- Drives a dividing head's spindle from a hand crank, 40 turns to one. 1,500 a year.
- Stations run along its axis from the wheel's centre toward the crank, in mm.
- Wheel: 40 teeth, normal module 1.25, pitch diameter 50.1, lead angle 3.6°, steel, hobbed straight through. Axes 35 apart; backlash 0.06.
- Plain bearing: bore 14, from 21 to 72. A loose thrust collar fills 13 to 21.
- Thrust plug: flat face, 18 across, at −25, its centre 4 to one side.
- Housing bore around the worm: 31.5, also 4 off centre. The worm goes in through it.
- Crank arm: 11 thick, from 76 to 87, with a slot 10 wide. It must slide to any radius and then be clamped.
- Worst load: 20 Nm at the wheel, 800 N along this axis, either way.
- The wheel must not drive it back.
- Oiled, enclosed; the crank end meets coolant.

One start on a 19.9 mm pitch diameter gives the 40:1 ratio and the 3.6° lead angle, at which the wheel cannot drive back in normal friction. Over the thread it is 22.4 mm; the offset bore would pass 23.5.

A straight-hobbed wheel touches the worm at points, so the surface must be hard. I turn the shaft from 31CrMoV9, cut the thread, nitride it, grind the journal and polish the flanks. The shaft is thinner than the thread's root on both sides, so the tool can run out.

The worm overhangs its bearing. At 800 N along the axis, the teeth part with about 290 N, and (290 × 21 + 800 × 10)/268 is about 53 MPa in the 14 mm shaft.

The far end is 10 mm across, so its whole face stays on the off-centre plug.

Two flats fit the crank's slot. The shaft stops 1 mm inside the arm's outer face, so a washer and an M6 screw in its end clamp the arm.

CAD program (build123d, mm):

```python
"""Worm shaft."""

from collections import namedtuple
from math import cos, pi, radians, tan
from build123d import *

Holes = namedtuple("Holes", "places along d depth kind head pitch", defaults=("drill", (), 0))
PITCH = {3: 0.5, 4: 0.7, 5: 0.8, 6: 1, 8: 1.25, 10: 1.5, 12: 1.75}
Z = Vector(0, 0, 1)
UP = (Align.CENTER, Align.CENTER, Align.MIN)
PLAY = 0.03
SIDE = 45.5
MODULE = 1.25
TEETH = 40
LEAD_ANGLE = 3.6
BACKLASH = 0.06
WORM_DROP = 35
WORM_HALF = 13
WORM_END = -25
SHAFT = 14
LEAD = pi * MODULE / cos(radians(LEAD_ANGLE))
WHEEL_PITCH_D = TEETH * LEAD / pi
WORM_PITCH_D = 2 * WORM_DROP - WHEEL_PITCH_D
WORM_D, WORM_ROOT = WORM_PITCH_D + 2 * MODULE, WORM_PITCH_D - 2.5 * MODULE
WORM_GAP = LEAD / 2 - 2.5 * MODULE * tan(radians(20)) + BACKLASH  # width at the root
CRANK_Z = 30.5
CRANK_T = 11
FLATS = 10
WORM_TOP = SIDE + CRANK_Z + CRANK_T - 1
WORM = [(0, WORM_END), (10, WORM_END, 0.8), (10, -WORM_HALF), (WORM_D, -WORM_HALF, 2.5), (WORM_D, WORM_HALF, 2.2), (SHAFT - PLAY, WORM_HALF), (SHAFT - PLAY, WORM_TOP, 0.5), (0, WORM_TOP)]
WORM_HOLE = Holes([(0, 0, WORM_TOP)], -Z, 6, 11, "tap")


def section(profile):
    face = Face(Wire.make_polygon([(p[0] / 2, 0, p[1]) for p in profile]))
    for d, z, size in (p for p in profile if len(p) > 2):
        corner = [face.vertices().sort_by_distance((d / 2, 0, z))[0]]
        face = face.chamfer_2d(size, size, corner) if size > 0 else face.fillet_2d(-size, corner)
    return face


def turned(profile, at=Plane.XY, mode=Mode.ADD):
    revolve(at * section(profile), Axis(at.origin, at.z_dir), mode=mode)


def drilled(*sets):
    for h in sets:
        pitch = h.pitch or PITCH.get(h.d)
        with Locations(*[Plane(p, z_dir=h.along) for p in h.places]):
            Cylinder(h.d / 2, h.depth, align=UP, mode=Mode.SUBTRACT)
            if h.kind == "tap":
                Cylinder((h.d - pitch) / 2, h.depth + 2 * pitch, align=UP, mode=Mode.SUBTRACT)
            if len(h.head) == 2:
                Cylinder(h.head[0] / 2, h.head[1], align=UP, mode=Mode.SUBTRACT)
            elif h.head:
                Cone(h.head[0] / 2, 0, h.head[0] / 2, align=UP, mode=Mode.SUBTRACT)


root, out = WORM_ROOT / 2, WORM_D / 2 + 0.5
mouth = WORM_GAP / 2 + (out - root) * tan(radians(20))
gap = Face(Wire.make_polygon([(root, 0, -WORM_GAP / 2), (out, 0, -mouth), (out, 0, mouth), (root, 0, WORM_GAP / 2)]))
one_turn = Solid.sweep(gap, Edge.make_helix(LEAD, LEAD, root), is_frenet=True)
with BuildPart() as worm:
    turned(WORM)
    for k in range(-4, 4):
        add(Pos(Z=(k + 1 / 12) * LEAD) * one_turn, mode=Mode.SUBTRACT)
    with Locations(*[(0, s * (FLATS - PLAY + SHAFT) / 2, SIDE + CRANK_Z) for s in (-1, 1)]):
        Box(SHAFT, SHAFT, CRANK_T, align=UP, mode=Mode.SUBTRACT)
    drilled(WORM_HOLE)

result = worm.part
```
